Each outlet of an HDPE tank needs a threaded port. Measured from the tank's underside, the wall above is 4 mm thick with a 16 mm hole; below lie a 6 mm mat with a 32 mm hole and a 4 mm deck plate. The deck has a 30.6 mm round hole for one port and a slot 30.6 mm wide for the other, and the two ports must place the tank there. A fitting with an M12 × 1.5 thread, 8 mm long, screws in from below. Its hexagon, 22 mm across flats, holds an O-ring that needs a smooth face. A hard stop pushes the full tank with about 25 N. The liquid is dilute acid or peroxide. 600 a year.

HDPE welds best to HDPE, so the port is turned from the same material and spin-welded in. A 16 mm pilot, 4 mm long, fills the hole in the wall. The shoulder round it gives 506 mm² of weld.

The body is 30 mm across, 0.3 mm a side less than the deck's hole, and reaches 14 mm down, 4 mm past the deck. A 2 mm chamfer leads it in and leaves a 26 mm end face, just enough for the hexagon's 25.4 mm corners. That face is turned, so the O-ring seals on a clean surface and not on a moulded one. The thread is 12 mm deep for a fitting of 8 mm, with a 10.5 mm bore onward into the tank.

The part in FreeCAD (millimetres):

```python
"""Tank spigot. A boss for the shut-off valve or the drain, welded into the tank's floor; the fitting's O-ring seals on its turned face."""

import FreeCAD as App
import Part
from FreeCAD import Vector

PITCH = {3: 0.5, 4: 0.7, 5: 0.8, 6: 1, 8: 1.25, 12: 1.5}
LEAD_IN = 0.5
PORT_THREAD = 12
TANK_WALL = 4
SPIGOT_D = 16
SPIGOT_BODY_D = 30
SPIGOT_H = 14


def disc(d, z0, z1):
    return Part.makeCylinder(d / 2, z1 - z0, Vector(0, 0, z0))


def circles(part, d, z):
    return [e for e in part.Edges if isinstance(e.Curve, Part.Circle) and abs(2 * e.Curve.Radius - d) < 1e-3 and abs(e.Curve.Center.z - z) < 1e-3]


spigot = disc(SPIGOT_D, 0, TANK_WALL)
spigot = spigot.fuse(disc(SPIGOT_BODY_D, -SPIGOT_H, 0)).removeSplitter()
spigot = spigot.makeChamfer(4 * LEAD_IN, circles(spigot, SPIGOT_BODY_D, -SPIGOT_H))
spigot = spigot.cut(disc(PORT_THREAD - PITCH[PORT_THREAD], -SPIGOT_H - 1, TANK_WALL + 1))
spigot = spigot.cut(disc(PORT_THREAD, -SPIGOT_H, -TANK_WALL / 2))

result = spigot
Part.show(result)
```
